This frame closes the after end of an equipment rack in a flooded underwater hull. Positions are (port, up) from the hull's axis, in mm.

- Tank necks, 80 across with a flat 36 above centre, at (0, 0) and (0, 430). They must not turn.
- Housings, 400 across, draw out aft at (±372, -215). Each one's strap takes four M12 screws at (±40, ±222) from its centre.
- Units ahead of the frame at (±372, 215) and (0, -430): four M12 each, on a 240 circle at 45°.
- Foam lies against the after face on M16 studs at (±130, ±330), 7 kN each.
- Junction boxes aft at (±555, 0): two M8, 70 apart vertically.
- Six rails, 40 × 20, outer faces at radius 651, every 60° from horizontal, one M10 each.
- Six 64 mm ways for cables and pipes at radius 248, same angles.

The hull's rough rings leave 660 mm radius. Four a year.

Many things meet here in one plane, and at four a year a laser-cut plate needs no tooling. It is 20 mm 6061-T6, drilled in a jig and anodised.

The rim is at 652 mm radius, 8 mm inside the rough rings. Openings of 401.2 mm let the housings draw out, and leave a 21 mm rim outside them. The necks sit in D-shaped holes, whose flats stop the tanks from turning.

The thickness gives the M16 studs 20 mm of thread: 7 kN over about 500 mm² is 14 MPa in shear. The screws for the units ahead are countersunk in the after face, so the foam lies flat on it. Those of the junction boxes are countersunk from forward.

Notches seat the rails, each on a tapped M10 hole. Four 80 mm holes lighten the plate. There are none at the sides, where the junction boxes sit.

The model, in CadQuery:

```python
"""Tail frame. x runs to port, y up in the hull, and z forward from the after face; UP and DOWN are ways along z."""

import math
import cadquery as cq


def polar(r, angle):
    return r * math.cos(math.radians(angle)), r * math.sin(math.radians(angle))


def spaced(count, first=0):
    return [first + 360 * k / count for k in range(count)]


UP, DOWN = 1, -1
PITCH = {10: 1.5}
CLEAR = {8: 9, 12: 13.5}
SUNK = 0.3  # countersunk heads lie this far below the face
SINK = {d: 2.24 * d + 2 * SUNK for d in (8, 12)}
PLATE = 20  # the frame's thickness
SIX = spaced(6)
SLOT_R, SLOT_ANGLES, VESSEL_R, SADDLE_PLAY = 430, spaced(6, 30), 200, 0.6
SLOTS = [(0, 0)] + [polar(SLOT_R, a) for a in SLOT_ANGLES]
CENTRE, HIGH_PORT, TOP, HIGH_STARBOARD, LOW_STARBOARD, KEEL, LOW_PORT = SLOTS
WAY_R, WAY_D, LIGHTENING_R, LIGHTENING_D = 248, 64, 545, 80
FRAME_R = 652
RAIL_R = 651
RAIL_WIDTH = 40
RAIL_DEPTH = 20
NECK_R = 40
NECK_FLAT = 36  # a flat on top of a tank's neck fits a D-hole in its frame, so that the dip tube points down
BASE_CIRCLE = (120, spaced(4, 45))
END_NECKS, HOUSING_SLOTS = [CENTRE, TOP], [LOW_STARBOARD, LOW_PORT]  # in each end frame: a ballast tank and a compensating tank; two pressure housings
END_MOUNTS = [HIGH_PORT, HIGH_STARBOARD, KEEL]
STRAP_POINTS = [(y, z) for y in (-40, 40) for z in (-222, 222)]
TIE_POINTS = [(y, z) for z in (330, -330) for y in (130, -130)]
STERN_BOX_POINT = (555, 0)
MOTOR_BOX_POINT = (-555, 0)
BOX_PITCH = 70


def base_points(slots):
    return [(y + p, z + q) for y, z in slots for p, q in (polar(BASE_CIRCLE[0], a) for a in BASE_CIRCLE[1])]


def strap_points():
    return [(y + p, z + q) for y, z in HOUSING_SLOTS for p, q in STRAP_POINTS]


def box_points():
    return [(y, z + side * BOX_PITCH / 2) for y, z in (STERN_BOX_POINT, MOTOR_BOX_POINT) for side in (-1, 1)]


def countersink(body, points, z, way, d):
    """Cuts countersunk clearance holes for screws of size d, from the face at z."""
    face = cq.Workplane(cq.Plane(origin=(0, 0, z), xDir=(1, 0, 0), normal=(0, 0, -way)))
    return body.copyWorkplane(face).pushPoints([(x, -way * y) for x, y in points]).cskHole(CLEAR[d], SINK[d], 90)


# the plate, with openings for housings, ways for cables and pipes, and notches for the rails
frame = (
    cq.Workplane("XY")
    .circle(FRAME_R)
    .extrude(PLATE)
    .pushPoints(HOUSING_SLOTS)
    .circle(VESSEL_R + SADDLE_PLAY)
    .cutBlind(PLATE)
    .polarArray(WAY_R, 0, 360, 6)
    .circle(WAY_D / 2)
    .cutBlind(PLATE)
    .pushPoints([polar(LIGHTENING_R, a) for a in SIX if a % 180])
    .circle(LIGHTENING_D / 2)
    .cutBlind(PLATE)
    .polarArray(RAIL_R, 0, 360, 6)
    .rect(2 * RAIL_DEPTH, RAIL_WIDTH + 1)
    .cutBlind(PLATE)
)

# D-holes for the tanks' necks
neck_r, flat = NECK_R + SADDLE_PLAY, NECK_FLAT + SADDLE_PLAY
half_flat = math.sqrt(neck_r**2 - flat**2)
for y, z in END_NECKS:
    neck = (
        cq.Workplane("XY", origin=(y, z, 0))
        .moveTo(-half_flat, flat)
        .threePointArc((0, -neck_r), (half_flat, flat))
        .close()
        .extrude(PLATE)
    )
    frame = frame.cut(neck)

# tapped holes for the ties and the straps
frame = (
    frame.copyWorkplane(cq.Workplane("XY"))
    .pushPoints(TIE_POINTS)
    .circle(16 / 2)
    .cutBlind(PLATE)
    .pushPoints(strap_points())
    .circle(12 / 2)
    .cutBlind(PLATE)
)

frame = countersink(frame, base_points(END_MOUNTS), 0, UP, 12)
frame = countersink(frame, box_points(), PLATE, DOWN, 8)

# tapped holes in the floors of the rail notches, each with its drill's point
floor = RAIL_R - RAIL_DEPTH
r, core = 10 / 2, (10 - PITCH[10]) / 2
thread, depth = 23, 29
edge_hole = (
    cq.Workplane("XY", origin=(0, 0, PLATE / 2))
    .polyline([
        (floor + 1, 0),
        (floor + 1, r),
        (floor - thread, r),
        (floor - thread, core),
        (floor - depth, core),
        (floor - depth - 0.6 * core, 0),
    ])
    .close()
    .revolve(360, (0, 0), (1, 0))
)
for a in SIX:
    frame = frame.cut(edge_hole.rotate((0, 0, 0), (0, 0, 1), a))

result = frame
```
